A motor and its cables stand about 20 mm out of the sloping opening at the back of a robot's elbow, and a removable cap has to enclose them and carry on the elbow's shape. On the flat seam, measured from its reference point, the opening's surround is 100 mm wide and runs from −52 to 103 mm lengthwise, with M3 threads at (±43, −34) and (±24, 89) mm. The elbow's roof is an arc of 97 mm radius, centred 58 mm under the seam at 25 mm lengthwise, with a sloping facet along each side; the cap swings in a fork 102 mm wide with a 0.5 mm step on one cheek, carries no load but knocks, and is needed 1,200 times a year.

Nothing bears on the cap, and it moves with the arm, so I make it light: a PC-ABS shell with a 2.5 mm wall, moulded in the arm's colour. The grade is V0 because a motor and wiring are behind it.

Carrying the 97 mm arc on across the seam makes the cap 39 mm high at its crown, or about 36 mm inside, enough for the motor and its plugs. It keeps the elbow's 100 mm width, so 1 mm is left at each side in the fork, and 0.5 mm at the step.

It parts on the seam, and its sides have 2° of draft. Outer edges have a 3.8 mm radius and inner ones 1.3 mm, which keeps the wall even round the corner.

The four M3 screws go down to a 4 mm floor near the seam, so short screws do. At the two at 89 mm, wells in the shell give that floor. At the two at −34 mm the facets leave the cap just 1.3 mm high, and its edge passes 0.7 mm from the screw's axis: in the shell alone the 3.4 mm hole would break out, and only about a quarter of the head would find a seat. So each of these two has a round lug, 10.5 mm across and 4 mm high, joined to the shell; the elbow's flat face reaches 6 mm from the thread's axis, enough to carry it. Liquid thread locker would crack this plastic; the screws need a dry patch.

The model, in CadQuery:

```python
"""Elbow cap."""

from math import cos, radians, sin, tan
import cadquery as cq

LEFT, RIGHT = 1, -1
SIDES = (LEFT, RIGHT)


def mirrored(*points):
    """Each point, and its twin on the other side of the first coordinate's zero."""
    return [(side * a, b) for a, b in points for side in SIDES]


def leaning(angle):
    """Straight up, leaned forward by angle."""
    return cq.Vector(sin(radians(angle)), 0, cos(radians(angle)))


DRAFT = 1
RESIN_WALL = 2.5
RESIN_CORNER = 3.8
CLEARANCE = {3: 3.4, 4: 4.5, 5: 5.5, 6: 6.6, 8: 9}
HEAD = {3: 5.5, 4: 7, 5: 8.5, 6: 10, 8: 13}  # ISO 4762
ELBOW_HALF = 50
CROWN_CENTRE, CROWN, CROWN_FLAT, CROWN_FACET = (25, 14), 97, 33, 24
SEAM_LEAN, SEAM_DISTANCE, CAP_BOTTOM, CAP_LUG = -57, 45, -60, 4
CAP_SCREWS = mirrored((43, -34), (24, 89))
SEAM = cq.Plane(origin=leaning(SEAM_LEAN) * SEAM_DISTANCE, xDir=(0, -1, 0), normal=leaning(SEAM_LEAN))


def turned(points, *corners):
    """A half section (radius, z) revolved about z, at each of the points."""
    shape = cq.Workplane("XZ").polyline(corners).close().revolve(360, (0, 0), (0, 1)).val()
    return cq.Workplane("XY").pushPoints(points).eachpoint(lambda loc: shape.moved(loc))


def wells(points, thread, lug, height):
    """The cored screw wells of a cover, each with its hole; lug and height count from the rim."""
    hole, head, slope = CLEARANCE[thread] / 2, HEAD[thread] / 2 + 0.55, tan(radians(DRAFT))
    return turned(
        points,
        (0, -2),
        (hole, -2),
        (hole + (lug + 2) * slope, lug),
        (head, lug),
        (head + 2 * (height - lug) * slope, height),
        (0, height),
    )


def posts(points, diameter, height):
    """Screw bosses that hang from a cover's top, thinnest at its rim."""
    return turned(
        points,
        (0, -3),
        (diameter / 2, -3),
        (diameter / 2 + (height + 3) * tan(radians(2)), height),
        (0, height),
    )


def elbow_crown(inset=0):
    """The faceted back that curves down the elbow's cap."""
    top, half = CROWN - inset, CROWN_FLAT - 0.4 * inset
    wide = half + CROWN_FACET
    section = (
        cq.Sketch()
        .polygon([
            (-wide, 0),
            (wide, 0),
            (wide, top - CROWN_FACET - 4),
            (half, top - 2),
            (0, top),
            (-half, top - 2),
            (-wide, top - CROWN_FACET - 4),
            (-wide, 0),
        ])
        .vertices(">>Y[-2]")
        .fillet(16 - inset)
        .reset()
        .vertices(">Y")
        .fillet(200)
        .reset()
    )
    return (
        cq.Workplane("YZ", origin=(CROWN_CENTRE[0], 0, CROWN_CENTRE[1]))
        .placeSketch(section)
        .revolve(180, (0, 0), (-1, 0))
    )


def cap_body(inset):
    """The crown beyond the seam, drawn with the seam on z = 0."""
    half, bottom, top = ELBOW_HALF - inset, CAP_BOTTOM + inset, 130
    block = (
        cq.Workplane("XY", origin=(0, (bottom + top) / 2, -inset))
        .rect(2 * half, top - bottom)
        .extrude(60 + inset, taper=2)
    )
    crown = elbow_crown(inset).val().moved(cq.Location(SEAM).inverse)
    return (
        cq.Workplane(obj=crown)
        .intersect(block)
        .edges("%ELLIPSE")
        .fillet(RESIN_CORNER - inset)
    )


def elbow_cap_skin():
    """The two lower screws stand where the facets run out, so each has a lug of its own."""
    lugs = turned(CAP_SCREWS[:2], (0, 0), (5.25, 0), (5.1, CAP_LUG), (0, CAP_LUG))
    return cap_body(0).union(lugs).cut(wells(CAP_SCREWS, 3, CAP_LUG, 50))


def elbow_cap_room():
    return cap_body(RESIN_WALL).cut(posts(CAP_SCREWS, 10.5, 50))


result = elbow_cap_skin().cut(elbow_cap_room())
```
